Design the support for the robot controller in the base of a soldering cell. The controller weighs 7.5 kg and is fixed through two 3 mm thick ears, one on each side, with two M5 screws each.

Take the support's middle as datum, x to the right and y to the rear. Two slotted rails run along x, with their tops level. One covers y = -270 to -210, the other y = 210 to 270; each takes M6 nuts in a slot at y = -225 and y = 225. A post's face stands at x = -240 and a rail's at x = 280; on the front rail a corner post's gusset reaches in from there to x = 244. The ears' holes lie at x = ±202, y = -45 and 215, so the rear pair is above a rail. Fitters work from above only. 40 a year.

The controller must be fixed from above, and two of its screws end right over a rail. So the threads have to be in the shelf itself, and no screw may come out below.

A flat 6 mm steel plate does this. An M5 x 8 screw through a 3 mm ear enters it by 5 mm and stays inside. Across the 420 mm between the rails the plate sags less than 0.1 mm under 75 N, so it needs no folded edges.

It measures 480 x 490 mm, which lets it rest on both rails. Four 6.6 mm holes at x = ±226, y = ±225 meet the slots. The slots run sideways, so the plate can be shifted away from the post before it is tightened; the gusset leaves 4 mm for that.

Outline and holes are laser-cut, the four M5 holes are tapped, and the plate is powder coated.

The part in CadQuery (millimetres):

```python
"""Controller shelf."""

import cadquery as cq

CLEAR = {3: 3.4, 4: 4.5, 5: 5.5, 6: 6.6, 8: 9.0, 10: 11.0, 12: 13.5}
SHELF, SHELF_AT = (480, 490, 6), [(410, -630), (410, 630)]
SHELF_BOLTS = [(i * 226, j * 225) for i in (-1, 1) for j in (-1, 1)]
CONTROLLER = (380, 350, 180)
CONTROLLER_AT = (410, -545)


def corners(dx, dy, centre=(0, 0)):
    """The four corners of a hole pattern."""
    return [(centre[0] + i * dx / 2, centre[1] + j * dy / 2) for i in (-1, 1) for j in (-1, 1)]


def plate(length, width, thick, radius):
    """A flat blank with round corners."""
    return cq.Workplane("XY").box(length, width, thick, centered=(True, True, False)).edges("|Z").fillet(radius)


def shifted(points, at):
    return [(x + at[0], y + at[1]) for x, y in points]


CONTROLLER_EARS = corners(CONTROLLER[0] + 24, 260)
CONTROLLER_TAPS = shifted(CONTROLLER_EARS, (CONTROLLER_AT[0] - SHELF_AT[0][0], CONTROLLER_AT[1] - SHELF_AT[0][1]))

result = (
    plate(*SHELF, 6)
    .cut(cq.Workplane("XY").pushPoints(SHELF_BOLTS).circle(CLEAR[6] / 2).extrude(SHELF[2]))
    .cut(cq.Workplane("XY").pushPoints(CONTROLLER_TAPS).circle(5 / 2).extrude(SHELF[2]))
)
```
